Each side of a robot's elbow stop needs a soft piece that takes the blow when the outer arm runs away. It is a wear part, thrown away after a crash.

- The steel stop's end face is radial, 12 degrees from the line to the shoulder. It reaches from 56 to 78 mm radius about the elbow, and is 12 mm high.
- The striker is a round steel head, 13 mm across and 8 mm high, at 61.5 mm radius. Its lower face is 4 mm over the arm, on which the stop stands.
- The elbow is driven to 140 degrees from straight; first contact should come no earlier than 142.
- Energy: 22 J. The stop behind is made for 6 kN.
- The ring above leaves 16 mm over the arm.
- Two per robot, 800 a year, plus spares.

The blow is 22 J, and the longer the piece, the gentler the stop. Contact at 142 degrees would allow nearly 20 degrees of length. I take 19, and the striker then meets it at 143 degrees.

That is 22 mm long at mid radius. It is also 22 mm wide, like the stop's face, so it squeezes and does not fold aside. I expect it to shorten by about 13 mm with 5 to 6 kN, to be tested. The striker hits 5.5 mm inside the middle of its width, so the inner half works harder. It meets only the upper 8 mm of the height.

Polyurethane of 92 Shore A takes this much energy in so small a block. It is cut from 12 mm sheet, which gives the height directly and needs no mould. The corners are rounded to 1 mm. It is glued to the stop, so that no screw lies in the path of the blow, and a spent one can be cut off.

The model, in build123d:

```python
"""Elbow buffer, standing on z = 0, with the elbow's axis as z.

Its middle is drawn on +x. In place, it lies 21.5 degrees to one side or the other of the line to the shoulder.
"""

import math
from types import SimpleNamespace as Sizes
from build123d import *

def polar(radius, degrees):
    return radius * math.cos(math.radians(degrees)), radius * math.sin(math.radians(degrees))


def both_sides(*spots):
    return [(x, side * y) for x, y in spots for side in (1, -1)]


STOP_H = 12
STOP_CORNER = 1
ELBOW_STOP = Sizes(r0=56, r1=78, angle=12, buffer_to=31, m=5, screws=both_sides(polar(67, 5.5)))


def sector(r0, r1, half_angle):
    with BuildSketch() as plan:
        with BuildLine():
            outer = CenterArc((0, 0), r1, -half_angle, 2 * half_angle)
            inner = CenterArc((0, 0), r0, -half_angle, 2 * half_angle)
            Line(outer @ 0, inner @ 0)
            Line(outer @ 1, inner @ 1)
        make_face()
        fillet(plan.vertices(), STOP_CORNER)
    return plan.sketch


stop = ELBOW_STOP

with BuildPart() as buffer:
    extrude(sector(stop.r0, stop.r1, (stop.buffer_to - stop.angle) / 2), STOP_H, dir=(0, 0, 1))

result = buffer.part
```
